A small lid in a boat's hatch gives access to fuses and plugs. This part lies under the hatch, supports the lid and seals it.

- Datum: centre of the opening in the hatch, which is 126 × 152 mm in 4 mm clear sheet.
- The lid is 125 × 151 × 4 mm and must lie flush with the hatch. Its M3 × 8 screws are at x = ±57 and y = ±70, and halfway along each side.
- A foam gasket, 4.5 mm wide and 3 mm thick, is to be squeezed by about a third.
- A hand must pass: at least 80 × 105 mm clear.
- The part drops with the hatch through a deck opening 140 mm wide. A flange begins 85 mm aft of the datum.
- Self-adhesive cable clips, 19 mm square, go on its underside.
- Rain stands on the lid; the view into the hull should stay open.

The hatch is clear, so the ledge is clear polycarbonate too, routed from 6 mm sheet as one closed frame. Its flat top carries both hatch and lid, which makes them flush without any fitting.

The deck opening limits the width: 138 mm leaves 1 mm a side. The length of 164 mm stops 3 mm short of the flange. That gives a 6 mm band under the hatch for the bond. The frame is 23 mm wide, room for the 19 mm clips, and leaves 92 × 118 mm for a hand.

A groove 5 mm wide and 2 mm deep holds the gasket, so the lid squeezes it from 3 to 2 mm and then stops on solid plastic. It runs inside the screws, so water at a screw is still outside the seal. The eight insert holes are 4 mm across and blind at 4.5 mm: the screws go 4 mm in, and 1.5 mm of sheet stays closed below.

The model, in build123d:

```python
"""Service ledge. Hatch and lid both lie on its top face; the lid squeezes the gasket by a third."""

from build123d import *

SMALL_INSERT_D = 4
LEDGE_SIZE = (138, 164)
LEDGE_T = 6
LEDGE_R = 12
LEDGE_W = 23
CHANNEL_INSET, CHANNEL_R, CHANNEL_W, CHANNEL_DEPTH = 18.5, 10, 5, 2  # for the lid's gasket, inside the screws
LEDGE_HOLE_DEPTH = 4.5
SERVICE_SCREWS = [(s * (LEDGE_SIZE[0] / 2 - LEDGE_R), t * (LEDGE_SIZE[1] / 2 - LEDGE_R)) for s in (-1, 0, 1) for t in (-1, 0, 1) if s or t]


def ledge_outline(inset=0.0, radius=None):
    with BuildSketch() as outline:
        RectangleRounded(*[side - 2 * inset for side in LEDGE_SIZE], radius or LEDGE_R - inset)
    return outline.sketch


def channel(width):
    """A band along the middle of the gasket's channel."""
    with BuildSketch() as ring:
        add(ledge_outline(CHANNEL_INSET - width / 2, CHANNEL_R + width / 2))
        add(ledge_outline(CHANNEL_INSET + width / 2, CHANNEL_R - width / 2), mode=Mode.SUBTRACT)
    return ring.sketch


def ledge_blank():
    with BuildPart() as ledge:
        with BuildSketch():
            add(ledge_outline())
            add(ledge_outline(LEDGE_W, CHANNEL_R + CHANNEL_INSET - LEDGE_W), mode=Mode.SUBTRACT)
        extrude(amount=-LEDGE_T)
        with Locations(*SERVICE_SCREWS):
            Hole(SMALL_INSERT_D / 2, LEDGE_HOLE_DEPTH)
    return ledge.part


with BuildPart() as ledge:
    add(ledge_blank())
    extrude(channel(CHANNEL_W), -CHANNEL_DEPTH, mode=Mode.SUBTRACT)

result = ledge.part
```
